Between a servo motor's rear bearing and its brake hub, a distance piece turns with the shaft and passes on the clamping force of the shaft's nut. Distances run forward from the bearing's front face.

- Bearing: bore 10. Only the inner ring may be touched, and anything wider than 13 would rub on the seal.
- Shaft: 10 across up to 4, then 12.
- A steel shim, 12 x 18 and 0.5 thick, lies at 14.5 and sets the brake's air gap. The gap may be out by no more than 0.05, so length and squareness count.
- The brake's fixed body surrounds the piece with a bore of 21.
- Clamping force: 4 kN. Speed: up to 8,000 rpm.

3,000 a year; it cannot be reached once the motor is closed.

The piece is round, stepped inside and out, and needs two true faces, so it is turned from bar. Stainless 303 machines easily and does not rust in a place nobody can reach.

It is 14.5 long. The nose on the bearing is 13 across for 1.5 mm, then widens to 16 at 3 mm, clear of the seal. The nose's face, inside its chamfers, has 31 mm², so 4 kN gives 130 MPa. That is the most highly loaded place. The wide end offers the shim 60 mm², or 67 MPa.

The bore follows the shaft: 10.1 at the nose and 12.1 from 3.5 on. The shaft's own step is at 4, so the two never touch and all the force runs through the end faces. At 16 across, the spacer leaves 2.5 all round to the brake's bore.

The model, in CadQuery:

```python
"""Brake spacer, drawn forward along z from the bearing's front face at z = 0.

A station is a place along the shaft, measured forward from the motor's mounting face; the bearing's front face is at -112.
"""

import cadquery as cq

FLANGE_T = 9
HOUSING_L = 85
MIDDLE_L = 32
HOUSING_REAR = -FLANGE_T - HOUSING_L  # station
MIDDLE_REAR = HOUSING_REAR - MIDDLE_L  # station
LEAD_IN = 0.5
EDGE_BREAK = 0.3
REAR_BEARING = (10, 26, 8, 15.1)
REAR_BEARING_AT = -120
REAR_ABUTMENT = 13
BRAKE_SEAT = 18
HUB_SEAT_D = 12
SPACER_D, SPACER_NOSE_L, SPACER_FLOOR, SPACER_PLAY = 16, 1.5, 3, 0.1
GAP_SHIM = (18, 12.06, 0.5)  # DIN 988; picked from 0.1 to 1 in steps of 0.05, it sets the brake's gap
BRAKE_L = 20
BRAKE_GAP = 0.2
ARMATURE_T = 2
LEAF_T = 0.3
HUB_FLANGE_T = 2.5
HUB_L = 14
BRAKE_BACK = MIDDLE_REAR + BRAKE_SEAT  # station
BRAKE_FACE = BRAKE_BACK + BRAKE_L  # station
HUB_FRONT = BRAKE_FACE + BRAKE_GAP + ARMATURE_T + LEAF_T + HUB_FLANGE_T  # station


def section(*corners):
    """Half a section to revolve about z: corners (diameter, z)."""
    return cq.Workplane("XZ").polyline([(d / 2, z) for d, z in corners]).close()


SPACER_AT = REAR_BEARING_AT + REAR_BEARING[2]  # station
SPACER_L = HUB_FRONT - HUB_L - GAP_SHIM[2] - SPACER_AT
SPACER_BORES = HUB_SEAT_D + SPACER_PLAY, REAR_BEARING[0] + SPACER_PLAY
SPACER_OUTSIDE = [(REAR_ABUTMENT - 2 * EDGE_BREAK, 0), (REAR_ABUTMENT, EDGE_BREAK), (REAR_ABUTMENT, SPACER_NOSE_L), (SPACER_D, SPACER_FLOOR), (SPACER_D, SPACER_L - EDGE_BREAK), (SPACER_D - 2 * EDGE_BREAK, SPACER_L)]
SPACER_BORE = [(SPACER_BORES[0] + 2 * EDGE_BREAK, SPACER_L), (SPACER_BORES[0], SPACER_L - EDGE_BREAK), (SPACER_BORES[0], SPACER_FLOOR + LEAD_IN), (SPACER_BORES[1], SPACER_FLOOR - LEAD_IN),
               (SPACER_BORES[1], EDGE_BREAK), (SPACER_BORES[1] + 2 * EDGE_BREAK, 0)]

spacer = section(*SPACER_OUTSIDE, *SPACER_BORE).revolve(360, (0, 0, 0), (0, 1, 0))

result = spacer
```
